- Joins a stacker's two forks to its mast rollers and backs up the load. 120 a year.
- Datum: floor on the centreline, forks lowered; y across, z up.
- Forks, on the front: centred at y ±265, each of two 20 thick plates 140 apart between centres, welded on from z 20 to 250, with a 6 thick top between them, welded on from z 84 to 90. Each carries 7.4 kN, about 660 ahead of this part.
- Fixed legs, 100 wide with tops at z 80, pass through inside the lowered forks. The ends of the mast's sill run along their inner sides, z 25 to 45, and are up to 5 wide within this part.
- Roller brackets, 15 thick, are welded to the back at y ±144.5, z 120 to 465; so are two chain lugs, y ±64 to ±137, z 250 to 275, and a cable arm at (358, 440).
- The load needs backing to z 420. Nothing may stand out past the truck's bumper, which is 880 wide.
- Front: 16 mm flap springs at (±265, 150); M4 at y ±227 and ±243, z 127, and at (-52, 171) and (52, 209).
- Back: M4 at y ±92, z 408 and 452, with a cable way between; M6 at (276, 240).

The forks stand outside the brackets, so this part is twisted between them. Each fork brings 7.4 kN x 660 mm = 4.9 kNm. A plate 30 thick and 245 high there sees 3 x 4.9e6 / (245 x 30²) = 67 MPa of shear. At 20 mm it would be about 150, too near the 200 or so at which S355 yields. So it is 30 mm S355, laser-cut in one piece with its backrest.

It is 850 wide and reaches from z 20 to 465. Two windows leave 32 mm bars round the backrest and save about 17 kg. Their lower inner corners have R40, where the bars' load enters the spine.

Two slots, 120 wide and up to z 84, let the legs through with 10 at each side and 4 above. The sill's ends take up to 5 of the inner 10, so 5 is left there. Threads, cable ways and the 16.5 spring seats, 10 deep, are drilled after welding, when the plate has stopped moving.

CAD program (build123d, mm):

```python
"""Carriage plate."""

import math
from build123d import *

SIDES = (-1, 1)
X = Vector(1, 0, 0)
PITCH = {3: 0.5, 4: 0.7, 5: 0.8, 6: 1, 8: 1.25, 10: 1.5, 12: 1.75, 16: 2}
FORK, FORK_SPAN = (1150, 160, 70), 690
LEG_Y = (FORK_SPAN - FORK[1]) // 2
CHAIN_Y = 92
FORK_TOP = 90
FORK_T = 6
FORK_SIDE_T = 20
CARRIAGE_X, CARRIAGE_T, CARRIAGE_HALF, CARRIAGE_Z = 785, 30, 425, (FORK_TOP - FORK[2], 265, 465)  # the plate's foot swings toward the mast under load, and still clears the rollers at the fixed mast's head, which it passes 8 away
FORK_INSIDE = FORK[1] - 2 * FORK_SIDE_T
BACKREST_BAR, BACKREST_SPINE, BACKREST_R = 32, 170, (15, 40)
SLACK_SWITCH, SLACK_SWITCH_Z, SLACK_WAY = (30, 56, 36), 430, 12  # its sprung plunger bears on the chain above the anchor
SPRING = (16, 1.4, 74)
SPRING_Z = 150
SPRING_SEAT = 10
PALLET_SWITCH_HOLES = 16
PALLET_SWITCH_AT = (LEG_Y - 30, 127)
JUNCTION_Z = 190
JUNCTION = (120, 50, 22)
WIRE_ENCODER = (CARRIAGE_X - 38, 276)
WIRE_Z = 240


def sin(angle):
    return math.sin(math.radians(angle))


def tan(angle):
    return math.tan(math.radians(angle))


def both_sides(half, axis=1):
    """A line of points and its mirror image, in order."""
    return list(half) + [tuple(-v if k == axis else v for k, v in enumerate(p)) for p in reversed(half)]


def rounded_wire(points):
    """A closed outline through (u, v) or (u, v, corner radius)."""
    corners, edges, ends = [Vector(p[:2]) for p in points], [], []
    for k, (p, here) in enumerate(zip(points, corners)):
        back, on = (corners[k - 1] - here).normalized(), (corners[(k + 1) % len(corners)] - here).normalized()
        radius, half = sum(p[2:]), back.get_angle(on) / 2
        ends.append((here + back * (radius / tan(half)), here + on * (radius / tan(half))))
        if radius:
            edges.append(Edge.make_three_point_arc(ends[-1][0], here + (back + on).normalized() * (radius / sin(half) - radius), ends[-1][1]))
    edges += [Edge.make_line(a[1], b[0]) for a, b in zip(ends, ends[1:] + ends[:1]) if (a[1] - b[0]).length > 1e-6]
    return Wire(edges)


def outline(points, mode=Mode.ADD):
    add(Face(rounded_wire(points)), mode=mode)


def rect(u0, u1, v0, v1, r=0, mode=Mode.ADD):
    outline([(u0, v0, r), (u1, v0, r), (u1, v1, r), (u0, v1, r)], mode)


def holes(d, points):
    with Locations(*points):
        Circle(d / 2, mode=Mode.SUBTRACT)


def about(size, centre=0):
    return centre - size / 2, centre + size / 2


def boss(d, start, way, length, mode=Mode.ADD):
    add(Solid.make_cylinder(d / 2, length, Plane(start, z_dir=way)), mode=mode)


def bore(d, start, way, depth):
    boss(d, start, way, depth, Mode.SUBTRACT)


def drill(d, start, way, depth, core=None):
    """A blind hole that ends in the drill's point; core is the drill under a thread."""
    bore(d, start, way, depth)
    r = (core or d) / 2
    add(Solid.make_cone(r, 0, r / tan(59), Plane(Vector(start) + way * depth, z_dir=way)), mode=Mode.SUBTRACT)


def tapped(d, start, way, depth):
    drill(d, start, way, depth, d - PITCH[d])


def unit_screws(y, z, width, height, depth=0, way=1):
    """A control unit hangs by two opposite corners of its foot; way is -1 for one on a plate's back."""
    return [(y + way * s * (width / 2 - 8), z + s * (height / 2 - 6)) for s in SIDES]


JUNCTION_UNIT = (0, JUNCTION_Z, *JUNCTION)
FORK_UNDER = FORK_TOP - FORK_T
SLACK_SCREWS = [(s * CHAIN_Y, z) for s in SIDES for z in about(SLACK_SWITCH[1] - 12, SLACK_SWITCH_Z)]
PALLET_SWITCH_SCREWS = [(y, PALLET_SWITCH_AT[1]) for s in SIDES for y in about(PALLET_SWITCH_HOLES, s * PALLET_SWITCH_AT[0])]

(low, shoulder, top), (r, root) = CARRIAGE_Z, BACKREST_R
side, head = CARRIAGE_HALF - BACKREST_BAR, top - BACKREST_BAR
with BuildPart() as plate:
    with BuildSketch(Plane.YZ):
        outline(both_sides([(CARRIAGE_HALF, low, 3), (CARRIAGE_HALF, top, 30)], 0))
        for s in SIDES:
            outline([(s * BACKREST_SPINE, shoulder, root), (s * side, shoulder, r), (s * side, head, r), (s * BACKREST_SPINE, head, r)], Mode.SUBTRACT)
            rect(*about(FORK_INSIDE, s * LEG_Y), 0, FORK_UNDER, 5, Mode.SUBTRACT)
        holes(SLACK_WAY, [(s * CHAIN_Y, SLACK_SWITCH_Z) for s in SIDES])
    extrude(amount=CARRIAGE_T)
    tapped(6, (0, WIRE_ENCODER[1], WIRE_Z), X, 16)
    for y, z in SLACK_SCREWS:
        tapped(4, (0, y, z), X, 12)
    for y, z in unit_screws(*JUNCTION_UNIT) + PALLET_SWITCH_SCREWS:
        tapped(4, (CARRIAGE_T, y, z), -X, 12)
    for s in SIDES:  # spring seats
        drill(SPRING[0] + 0.5, (CARRIAGE_T, s * LEG_Y, SPRING_Z), -X, SPRING_SEAT)

result = plate.part
```
